Between the wide water pan of a soup warmer and its narrower pot there is an open ring. This part closes it and carries the pot; it is lifted out and washed every day.

Datum: the pan's centre, at the top face of its flange. The flange has an outer radius of 186.8 and a rim turned down by about 6, with a rounded edge.

The pot is 267 across below and 275 above, with a 45 degree step between. For the pot to hang at the right height, that step must rest where its radius is 135.3, at 45.4 above the datum. It should find its own centre. Pot and contents press down with 125 N.

A lid sweeps a radius of 195 about a point 32 below the datum. Steam must not lift the part, but it need not seal. Annual need: 3,000.

The pot sits 45 mm above the pan's flange, so the part is a raised ring with a wide foot, drawn in one piece from 0.8 mm stainless 304. The load, 25 mm inside the wall, bends the sheet with 125 x 25 / 107 = 29 MPa.

The hole is 269 mm across, 1 mm clear of the pot all round. Its edge is turned down in a 7 mm collar with a 2.8 mm outer round. The pot's 45 degree step rests on that round and centres itself, and the cut edge points down.

The wall stands at a radius of 160 mm under a soft 14 mm shoulder. The flange lies on the pan's, and a short skirt hangs over the rim with 0.5 mm of play, which keeps the ring central yet easy to lift. Its outer edge reaches 190.4 mm from the lid's centre, 4.6 mm inside the sweep. The hole is punched after drawing.

CAD program (CadQuery, mm):

```python
"""Adapter."""

import cadquery as cq

RING_TOP = 257
WALL, DRAW_R = 0.8, 4
PAN_RIM_R = 186
PAN_SKIRT_R = 2
ADAPTER_TOP, ADAPTER_R, ADAPTER_SHOULDER_R, ADAPTER_SKIRT, ADAPTER_PLAY = 304, 160, 14, 4.5, 0.5
COLLAR_H, COLLAR_BEND_R, POT_PLAY = 7, 2, 1  # the adapter's hole is turned down
POT_LOW_R = 133.5
COLLAR_R = POT_LOW_R + POT_PLAY


def section(t):
    """From the collar round its hole to the upright skirt that centres it on the pan's rim."""
    top, collar, skirt = ADAPTER_TOP - RING_TOP - 2 * WALL, COLLAR_R + WALL, PAN_RIM_R + WALL + ADAPTER_PLAY
    bend, shoulder, foot, rim = COLLAR_BEND_R, ADAPTER_SHOULDER_R, DRAW_R + WALL, PAN_SKIRT_R + WALL
    return (
        cq.Workplane("XZ")
        # underside, from the collar out to the skirt
        .moveTo(collar, top - COLLAR_H)
        .lineTo(collar, top - bend)
        .tangentArcPoint((collar + bend, top), relative=False)
        .lineTo(ADAPTER_R - shoulder, top)
        .tangentArcPoint((ADAPTER_R, top - shoulder), relative=False)
        .lineTo(ADAPTER_R, foot)
        .tangentArcPoint((ADAPTER_R + foot, 0), relative=False)
        .lineTo(skirt - rim, 0)
        .tangentArcPoint((skirt, -rim), relative=False)
        .lineTo(skirt, -ADAPTER_SKIRT)
        # upper side, back to the collar
        .lineTo(skirt + t, -ADAPTER_SKIRT)
        .lineTo(skirt + t, -rim)
        .tangentArcPoint((skirt - rim, t), relative=False)
        .lineTo(ADAPTER_R + foot, t)
        .tangentArcPoint((ADAPTER_R + t, foot), relative=False)
        .lineTo(ADAPTER_R + t, top - shoulder)
        .tangentArcPoint((ADAPTER_R - shoulder, top + t), relative=False)
        .lineTo(collar + bend, top + t)
        .tangentArcPoint((collar - t, top - bend), relative=False)
        .lineTo(collar - t, top - COLLAR_H)
        .close()
    )


result = section(WALL).revolve(360, (0, 0, 0), (0, 1, 0))
```
